We need a bearing strip for each flank of a V slideway on a die sinking EDM machine. A cast-iron ridge, 1,120 mm long, runs in a hardened and ground 90° V. Each ridge flank is 31.6 mm wide and stands 1.5 mm off the way.

The strip stays with the ridge. The way carries the oil grooves. Each flank takes up to 6 kN, and at the end of travel only 725 mm of its length bears. The axis is wound by hand and set to 0.01 mm, so it must start without a jerk. Way oil is present; dielectric oil may reach it. Quantity: 240 a year.

Smooth starting matters more than strength here, so I use filled PTFE slideway sheet. The sheet is bought with one face etched, because glue doesn't hold on untreated PTFE. That face is bonded to the iron ridge, which supports the strip over its whole area.

The 1.5 mm sheet fills the gap as supplied. Width is 28 mm, which leaves a narrow margin on the 31.6 mm flank, so neither edge hangs over. Length follows the ridge at 1,120 mm.

At the end of travel the mean pressure is 6,000 / (28 x 725) = 0.30 N/mm², a light load for this material. The strip stays plain, because the way already carries the oil grooves. Each strip is cut cold from the sheet, with a knife along a steel straightedge; this needs no special tool and gives straight edges. It must not be laser cut, because overheated PTFE gives off poisonous fumes.

The part in CadQuery (millimetres):

```python
"""X vee liner."""

import cadquery as cq

LINER_T = 1.5
VEE_LINER_W = 28
SLIDE_X = (-500, 620)

length = SLIDE_X[1] - SLIDE_X[0]
width = VEE_LINER_W

result = cq.Workplane("XY").box(length, width, LINER_T, centered=(True, True, False))
```
